- Keeps a small quadcopter's rotor shaft from being pulled up out of its bearings by the propeller's lift.
- Datum: the collar's lower face on the shaft's axis, z up; mm.
- Shaft: knurled end, 1.4 diameter, stepping up to 1.5 between z 2.6 and 2.8. The collar has to go on from below, once the shaft is in its bearings.
- Bearing: a bronze bush with a 4 diameter flange, its face at z 2.9. The collar runs against it.
- Load: 0.31 N upward at 9,500 rpm, dry.
- Two posts and a screw boss beside the shaft leave a free space of 4.6 diameter.
- 400,000 a year.

A clip would need a groove in a 1.4 mm shaft end, so I press on a plain ring instead. Acetal runs dry on bronze and gives enough to go over a knurl.

The bore is 1.35 mm, 0.05 under the shaft, and the ring is 2.8 mm long to give the knurl length to hold. That leaves 0.1 mm to the bush's flange.

The upper mouth opens to 1.8 mm over 0.3 mm. It leads the collar onto the shaft and makes room for the step up to 1.5 mm, so the ring isn't split there.

With 3.2 mm outside diameter, the running face is 5.5 mm², and 0.31 N presses on it with only 0.06 MPa. At its mean radius it rubs at about 1.2 m/s. Together that makes 0.07 MPa·m/s, about two thirds of the 0.1 or so that plain acetal stands dry: it will run, but the duty isn't light. The outside has 1° of draft, widest at the running face.

The model, in CadQuery:

```python
"""Shaft collar."""

import cadquery as cq

DRAFT = 1
TIGHT = 0.05
SHAFT_END_D = 1.4
SHAFT_COLLAR_D, SHAFT_COLLAR_L = 3.2, 2.8

collar = (
    cq.Workplane(cq.Plane(origin=(0, 0, SHAFT_COLLAR_L), xDir=(1, 0, 0), normal=(0, 0, -1)))
    .circle(SHAFT_COLLAR_D / 2)
    .extrude(SHAFT_COLLAR_L, taper=DRAFT)
    .faces(">Z")
    .workplane()
    .hole(SHAFT_END_D - TIGHT)
    .cut(cq.Solid.makeCone(0.65, 0.9, 0.3, pnt=cq.Vector(0, 0, SHAFT_COLLAR_L - 0.3)))
)

result = collar
```
